Grippers and other tools bolt to this last piece of a robot arm, which also houses a small circuit board. Measure from its rear face; the tool's dowel marks 0°, and angles run counterclockwise as you look at that face.
- Tool side: ISO 9409-1-50-4-M6, with a 63 h8 rim, a 31.5 H7 recess, four M6 and a 6 H7 dowel hole on 50 mm. The tool face lies at most 40 mm from the rear face.
- Arm side: an 80 mm ring with a 63.92 mm pilot, 2.5 mm high, eight M3 threads on 72 mm from 22.5°, and a 3 mm dowel at 135°. A film of sealant closes the joint.
- Board: 54 mm across, three M2.5 screws on 44 mm from 60°, 4 mm of air below, 11.1 mm of board and plug above that.
- An M12 socket at 225° and an M12 button at 270°, with 15 mm collars, reach 9 mm in.
- Load: 28 N m in twist or bending. IP54. Yearly number: 1,000.

The tool standard fixes one end and the arm's ring the other; the board and two panel fittings must go between. I turn the flange from 6061-T6 bar, drill it from both ends and the side, and anodise it.

A 64 mm bore, 20.5 mm deep, takes the board and leaves 5.4 mm above its plug for the wire. The floor is 13.5 mm thick, so the M6 holes, drilled 11.5 mm deep, stay blind and let no splashes in.

The wall is 8 mm thick, and the eight arm screws run along its middle. Their heads sink 3.5 mm into the shoulder outside the 63 mm rim, where a key reaches them from the tool side. In twist, 28 N m puts 28/0.036/8 = 97 N across each. In bending the farthest one pulls with twice that, 194 N, far below the 2 kN or so to which an M3 is tightened.

Socket and button sit between screws, on flats 38.5 mm from the axis. Their inner ends stop at 29.5 mm, 2.5 mm outside the board. The tool face lies 34 mm from the rear.

The part in OpenSCAD (millimetres):

```openscad
// Tool flange.

$fn = 96;
eps = 0.01;

SLIP = 0.04;
LEAD = 0.5;                             // lead-in chamfer
DRILL_POINT = 140;
PITCH = [[2.5, 0.45], [6, 1]];          // thread size, pitch
CLEAR = 3.4;                            // M3 socket screw
COUNTERBORE = 6;
WIDE_MARK = [5, 1, 3.5];                // notch at the seam: the cutter's diameter, depth, length
DOWEL_D = 3;
DOWEL_L = 8;

FLANGE_D = 80;
TOOL_BODY = 27.5;
TOOL_STEP = 6.5;
TOOL_H = TOOL_BODY + TOOL_STEP;
ISO_RIM = 63;
ISO_RECESS = 31.5;
ISO_DEPTH = 6;
ISO_CIRCLE = 50;
ISO_SCREW = 6;
ISO_DOWEL = 6;
ISO_ENGAGE = 7;
TOOL_BORE = 64;
TOOL_ROOM = 20.5;
TOOL_CIRCLE = 72;
TOOL_SCREWS = 8;
TOOL_ANGLE = 22.5;
TOOL_SINK = 3.5;
TOOL_DOWEL_ANGLE = 135;
PORT_ANGLE = 225;
BUTTON_ANGLE = 270;
PORT_Z = -13;
PORT_FACE = 38.5;
PORT_SPOT = 16;
PORT_THREAD = 12;
TOOL_BOARD_CIRCLE = 44;
TOOL_BOARD_ANGLE = 60;
TOOL_BOARD_ENGAGE = 4.4;


function tenth(x) = round(x * 10) / 10;
function point_length(d) = d / 2 / tan(DRILL_POINT / 2);
function tap_depth(size, engage) = tenth(engage + 1.6 * lookup(size, PITCH));
function tap_drill_depth(size, engage) = tenth(tap_depth(size, engage) + 2 * lookup(size, PITCH));


// Children on a bolt circle.
module circle_of(diameter, count, start = 0) {
    for (k = [0 : count - 1])
        rotate([0, 0, start + 360 * k / count])
            translate([diameter / 2, 0, 0])
                children();
}

module plain_hole(d, depth, above = eps) {
    translate([0, 0, -depth])
        cylinder(d = d, h = depth + above);
}

// A hole of diameter d to a depth, with its drilled core going on to a conical point.
module drilled_hole(d, depth, core, drilled) {
    rotate_extrude()
        polygon([
            [0, eps], [0, -drilled - point_length(core)], [core / 2, -drilled],
            [core / 2, -depth], [d / 2, -depth], [d / 2, eps]
        ]);
}

// A blind thread for a screw that reaches so far in.
module tapped_hole(size, engage) {
    drilled_hole(size, tap_depth(size, engage),
                 size - lookup(size, PITCH), tap_drill_depth(size, engage));
}

// A blind reamed hole, drilled a millimetre deeper.
module dowel_hole(d, depth) {
    drilled_hole(d, depth, tenth(d - 0.2), depth + 1);
}

// A clearance hole with a counterbore for a socket screw.
module sunk_hole(sink, depth) {
    plain_hole(CLEAR, depth);
    plain_hole(COUNTERBORE, sink);
}

// A small notch in the rim of a face of diameter d. Here it shows on the outside where the tool's dowel sits.
module zero_mark(d, mark) {
    translate([d / 2 + mark[0] / 2 - mark[1], 0, 0])
        plain_hole(mark[0], mark[2]);
}

module tool_flange_profile() {
    r = FLANGE_D / 2;
    rim = (ISO_RIM - SLIP / 2) / 2;
    recess = ISO_RECESS / 2;
    bore = TOOL_BORE / 2;
    edge = 0.2;
    polygon([
        [0, ISO_DEPTH - TOOL_H],
        [recess, ISO_DEPTH - TOOL_H],
        [recess, -TOOL_H + LEAD], [recess + LEAD, -TOOL_H],
        [rim - LEAD, -TOOL_H], [rim, -TOOL_H + LEAD],
        [rim, -TOOL_BODY],
        [r - LEAD, -TOOL_BODY], [r, -TOOL_BODY + LEAD],
        [r, -edge], [r - edge, 0],
        [bore + LEAD, 0], [bore, -LEAD],
        [bore, -TOOL_ROOM],
        [0, -TOOL_ROOM]
    ]);
}


difference() {
    rotate_extrude($fn = 360)
        tool_flange_profile();

    zero_mark(FLANGE_D, WIDE_MARK);

    translate([0, 0, -TOOL_H])
        rotate([180, 0, 0]) {
            circle_of(ISO_CIRCLE, 4, 45)
                tapped_hole(ISO_SCREW, ISO_ENGAGE);
            translate([ISO_CIRCLE / 2, 0, 0])
                dowel_hole(ISO_DOWEL, ISO_ENGAGE);
        }

    // its own screws and dowel, the board's screws, the tool port and the button
    translate([0, 0, -TOOL_BODY])
        circle_of(TOOL_CIRCLE, TOOL_SCREWS, TOOL_ANGLE)
            rotate([180, 0, 0])
                sunk_hole(TOOL_SINK, TOOL_BODY + eps);

    circle_of(TOOL_CIRCLE, 1, TOOL_DOWEL_ANGLE)
        dowel_hole(DOWEL_D + SLIP, DOWEL_L / 2 + 0.5);

    translate([0, 0, -TOOL_ROOM])
        circle_of(TOOL_BOARD_CIRCLE, 3, TOOL_BOARD_ANGLE)
            tapped_hole(2.5, TOOL_BOARD_ENGAGE);

    for (a = [PORT_ANGLE, BUTTON_ANGLE])
        rotate([0, 0, a])
            translate([PORT_FACE, 0, PORT_Z])
                rotate([0, 90, 0]) {
                    plain_hole(PORT_SPOT, 0, above = 3);
                    plain_hole(PORT_THREAD, 10);
                }
}
```
